- Bearing for the fold of a drone's arm; one sits in each end of the moving knuckle.
- The knuckle is anodised 7075 aluminium, 34 mm wide, with a 10.00 mm hole right through.
- A hardened steel pin of 7.98 mm turns in it.
- Fork cheeks stand 18.1 mm from the knuckle's middle on both sides and mustn't rub on it.
- The pair carries 2.7 kN in flight, while the joint stands still. It turns by hand only, a few times a day.
- No regular greasing; rain and damp.
- Quantity: 1,200 a year.

Slow turning without grease, under load and in the damp, suits phosphor bronze. The bush is turned, with bore and seat cut in one chucking so that they run true.

It reaches 12 mm into the knuckle. Half of 2.7 kN on 8 x 12 mm is 14 MPa, which is light for bronze. The bore of 8.03 mm leaves the pin 0.05 mm of play.

A press fit would keep the aluminium under a steady stress that can crack 7075 in the wet. The outside is therefore 9.97 mm, and the 0.03 mm is filled with retaining compound. A small chamfer leads it in. Bronze eats into bare aluminium in the wet, so a film of the compound goes under the rim too, in case the anodising there is scratched.

The rim is 14 mm across and 1 mm thick. It keeps the cheek off the knuckle and leaves 0.1 mm of end play on each side.

The part in OpenSCAD (millimetres):

```openscad
// Fold bush. z = 0 is the knuckle's end face, and the rim stands above it. Bonded: a press fit would leave the 7075 under a stress that cracks it in the wet.

$fn = 96;

RUN = 0.03;
BOND = 0.03;  // play of a seat for retaining compound
PIN_D = 8;
BUSH_D = 10;
BUSH_LEN = 12;
BUSH_RIM_D = 14;
BUSH_RIM_T = 1;

// A turned piece from its half section, [diameter, z] round the outline.
module revolved(points) {
    rotate_extrude()
        polygon([for (p = points) [p[0] / 2, p[1]]]);
}

d = BUSH_D - BOND;
bore = PIN_D + RUN;

revolved([
    [bore, -BUSH_LEN],
    [d - 0.6, -BUSH_LEN],
    [d, 0.3 - BUSH_LEN],
    [d, 0],
    [BUSH_RIM_D, 0],
    [BUSH_RIM_D, BUSH_RIM_T],
    [bore, BUSH_RIM_T]
]);
```
